The fastest wheel in a servo's gear train, at about 7,700 rpm, is driven directly by the motor's pinion.

What it has to fit, with z = 0 at the bush face it runs on:
- Motor pinion: 9 teeth, module 0.3, shift +0.5, 9.0 mm away, z −0.4 to 1.0; ratio 17 : 3. The two axes are machined from opposite sides of the case, so their distance varies more than elsewhere in the train.
- Carrier stub, entering from above: 13 teeth, module 0.3, shift +0.4, turned to 4.1 mm, 0.8 mm long; 60 mN m at stall.
- Round recess 15.98 mm across, floor at z −0.2. A wall overhangs its edge from z 1.5, so the gear is slid in tilted.
- The next wheel turns above z 1.05.

Make 3,000 a year, light.

The load is small: 60 mN m on a 7.65 mm radius is 7.8 N. The tooth is 0.53 mm thick at its root, and a load at its tip acts 0.52 mm above that. With a 0.8 mm face the root sees 6 × 7.8 × 0.52 / (0.8 × 0.53²), about 110 MPa. 7075-T6 carries that at a third of steel's weight, so the wheel is turned and hobbed from it and needs no hardening.

The ratio asks for 51 teeth. With a shift of −0.5 and slightly shortened tips, the wheel is 15.54 mm across and clears the recess by 0.22 all round. A thickness of 0.8 mm matches the stub, leaves 0.25 mm under the next wheel, and lets the gear tilt in below the overhang.

Its teeth are thinned by 0.03 mm, so that the mesh doesn't bind when the two axes come out a little close.

The hole is broached to the stub's toothed outline and pressed on. A countersink on the upper face guides the stub.

CAD program (build123d, mm):

```python
"""First wheel."""

import math
from collections import namedtuple
from build123d import *

SHIFT, PRESSURE_ANGLE, BACKLASH = 0.4, 20, 0.01  # backlash of each gear; the whole train leaves 0.5 degrees of play at the output
FIRST_BACKLASH = 0.03  # the first wheel has more, since the motor's seat and the centre pin's are cut from opposite sides of the case
Gear = namedtuple("Gear", "module teeth shift addendum backlash", defaults=[BACKLASH])
TOPPED = 0.9  # shortened teeth, for a tip land of 0.4 module or more
FIRST_WHEEL = Gear(0.3, 51, -0.5, TOPPED, FIRST_BACKLASH)
FIRST_PINION = Gear(0.3, 13, SHIFT, TOPPED)
PRESS, SLIP, LEAD_IN = 0.02, 0.02, 0.2  # interference and play on a diameter; chamfer at seats and spigots
FLANK_PRESS = 0.01
MOUTH_ANGLE = 120
FIRST_WHEEL_T = 0.8
FIRST_STUB_D = 4.1


def level(z):
    return Plane.XY.offset(z)


def polar(radius, degrees):
    return radius * math.cos(math.radians(degrees)), radius * math.sin(math.radians(degrees))


def half_section(*corners):
    """The section of a turned piece, from (diameter, height) corners."""
    with BuildSketch(Plane.XZ) as section:
        with BuildLine():
            Polyline(*[(d / 2, z) for d, z in corners], close=True)
        make_face()
    return section.sketch


def tip_d(gear):
    return gear.module * (gear.teeth + 2 * gear.addendum + 2 * gear.shift)


def root_d(gear):
    return gear.module * (gear.teeth - 2.5 + 2 * gear.shift)


def working_d(gear):
    """Where the flanks end and the rounded root begins."""
    return root_d(gear) + gear.module / 2


def base_d(gear):
    return gear.module * gear.teeth * math.cos(math.radians(PRESSURE_ANGLE))


def half_tooth(gear, d):
    """Half the angle that an involute tooth spans at diameter d."""
    pressure = math.radians(PRESSURE_ANGLE)
    here = math.acos(min(base_d(gear) / d, 1))
    at_pitch = (math.pi / 2 + 2 * gear.shift * math.tan(pressure) - gear.backlash / gear.module) / gear.teeth
    return math.degrees(at_pitch + math.tan(pressure) - pressure - math.tan(here) + here)


def toothed(gear, z=0):
    """A spur gear's outline: one tooth on +x, and its pattern."""
    foot, tip, step = working_d(gear), tip_d(gear), 360 / gear.teeth
    start = max(foot, base_d(gear))

    def flank(d, side):
        return polar(d / 2, side * half_tooth(gear, d))

    with BuildLine() as tooth:
        for side in (-1, 1):
            if start > foot:
                Line(flank(foot, side), flank(start, side))
            ThreePointArc(flank(start, side), flank(0.6 * start + 0.4 * tip, side), flank(tip, side))
        ThreePointArc(flank(tip, -1), (tip / 2, 0), flank(tip, 1))
        ThreePointArc(flank(foot, 1), polar(root_d(gear) / 2, step / 2), polar(foot / 2, step - half_tooth(gear, foot)))
    with BuildSketch(level(z)) as outline:
        make_face([edge.rotate(Axis.Z, k * step) for k in range(gear.teeth) for edge in tooth.edges()])
    return outline.sketch


def socket_corners(pinion, stub_d):
    """The broached hole that grips the shortened teeth of a pinion's stub, and takes the torque on their flanks."""
    step, foot, tip = 360 / pinion.teeth, working_d(pinion), stub_d - PRESS
    flank = [(root_d(pinion) / 2 + 2 * SLIP, 0.42 * step), *[(d / 2, half_tooth(pinion, d) - math.degrees(FLANK_PRESS / d)) for d in (foot, (foot + tip) / 2, tip)]]
    tooth = [(r, -a) for r, a in flank] + [(tip / 2, 0)] + flank[::-1]
    return [polar(r, k * step + a) for k in range(pinion.teeth) for r, a in tooth]


def socket(pinion, stub_d, z=0):
    with BuildSketch(level(z)) as hole:
        Polygon(*socket_corners(pinion, stub_d), align=None)
    return hole.sketch


def mouth_depth(stub_d):
    """How deep the point of a socket's countersink lies."""
    return (stub_d + LEAD_IN) / 2 / math.tan(math.radians(MOUTH_ANGLE / 2))


def mouth(stub_d, z, inward):
    """The countersink that leads a stub into its socket."""
    with BuildPart() as cone:
        revolve(half_section((0, z), (stub_d + LEAD_IN, z), (0, z + inward * mouth_depth(stub_d))), Axis.Z)
    return cone.part


gear = FIRST_WHEEL
thickness = FIRST_WHEEL_T
pinion = FIRST_PINION
stub_d = FIRST_STUB_D
mouth_on_top = True

with BuildPart() as wheel:
    extrude(toothed(gear), amount=thickness)
    extrude(socket(pinion, stub_d), amount=thickness, mode=Mode.SUBTRACT)
    add(mouth(stub_d, thickness, -1) if mouth_on_top else mouth(stub_d, 0, 1), mode=Mode.SUBTRACT)

result = wheel.part
```
